A waiter robot stands on castors at the front of its base. This part joins the front pair to the floor plate. The robot is nose-heavy, so weight here works against its stability.

Datum: on the floor under the middle of the drive axle; x sideways, y forward, z up.
- Floor plate: top at z = 33, with tapped M6 holes at y = 70, x = ±35 and ±100.
- Two castors: 60 mm square top plates at z = 100, swivelling at x = ±110, y = 164; M6 holes on a 48 mm square.
- Each castor wheel sweeps a 59 mm radius about its swivel, with its contact point 20 mm off centre.
- A cable loom in a grommet for a 25 mm hole drops through at x = 0, y = 165.
- Worst load: 1,000 N upward on the pair.
- Indoors, wet floors.
- 200 a year.

The castors must stand 67 mm above the plate and well ahead of its screws, which suggests a Z: a foot, a web and a raised top. One laser-cut sheet with two bends does it without welding. I choose 6 mm 5052-H32 aluminium, a third of the weight of steel and resistant to wet floors.

The web's front face is at y = 100, 64 mm from the swivels, so the wheels clear it by 5 mm. The top spreads into a pad 290 x 70 mm that supports both castor plates fully, and its holes are tapped M6.

The weakest section is the foot at its row of four screw holes. With the contact points swung forward to y = 184, the moment is 1,000 N x 114 mm. On 214 x 6 mm of metal that gives 89 MPa, under half the yield stress. The inside bend radius is 9 mm, one and a half times the thickness, so that the sheet does not crack.

CAD program (CadQuery, mm):

```python
"""Front castor seat. The origin is on top of the floor plate, 33 above the floor, and the robot's front is toward -y."""

import cadquery as cq

SIDES = (1, -1)  # left, right
CLEAR = {6: 6.6}  # ISO 273 medium clearance holes
CHASSIS_Z = 27
CHASSIS_T = 6
CHASSIS_TOP = CHASSIS_Z + CHASSIS_T
GROMMET_D, GROMMET_PLACE = 25, (0, -165)  # floor sensors
CASTOR_X, CASTOR_Y, CASTOR_HEIGHT = 110, -164, 100
CASTOR_HOLES = 48
SEAT_W, SEAT_T, SEAT_PAD, SEAT_FOOT = 240, 6, 70, 42
SEAT_WEB_Y = -100
SEAT_SCREWS = [(x, SEAT_WEB_Y + 30) for x in (-100, -35, 35, 100)]

castor_holes = [
    (side * CASTOR_X + i * CASTOR_HOLES / 2, CASTOR_Y + j * CASTOR_HOLES / 2)
    for side in SIDES
    for i in SIDES
    for j in SIDES
]
radius = 1.5 * SEAT_T
rise = CASTOR_HEIGHT - CHASSIS_TOP
web_back = SEAT_WEB_Y + SEAT_T


def bend_edge(y, z):
    return cq.selectors.NearestToPointSelector((0, y, z))


# The bent sheet: foot, web and top
seat = (
    cq.Workplane("YZ")
    .polyline([
        (SEAT_WEB_Y + SEAT_FOOT, 0),
        (SEAT_WEB_Y, 0),
        (SEAT_WEB_Y, rise),
        (CASTOR_Y, rise),
        (CASTOR_Y, rise + SEAT_T),
        (web_back, rise + SEAT_T),
        (web_back, SEAT_T),
        (SEAT_WEB_Y + SEAT_FOOT, SEAT_T),
    ])
    .close()
    .extrude(SEAT_W / 2, both=True)
    .edges(bend_edge(web_back, SEAT_T) + bend_edge(SEAT_WEB_Y, rise))
    .fillet(radius)
    .edges(bend_edge(SEAT_WEB_Y, 0) + bend_edge(web_back, rise + SEAT_T))
    .fillet(radius + SEAT_T)
)

# The pad over the castors
pad = (
    cq.Workplane("XY", origin=(0, CASTOR_Y, rise))
    .rect(2 * CASTOR_X + SEAT_PAD, SEAT_PAD)
    .extrude(SEAT_T)
    .edges("|Z")
    .fillet(10)
)

holes = (
    cq.Workplane("XY")
    .pushPoints(SEAT_SCREWS)
    .circle(CLEAR[6] / 2)
    .pushPoints(castor_holes)
    .circle(6 / 2)
    .pushPoints([GROMMET_PLACE])
    .circle(GROMMET_D / 2)
    .extrude(CASTOR_HEIGHT)
)

result = seat.union(pad).cut(holes)
```
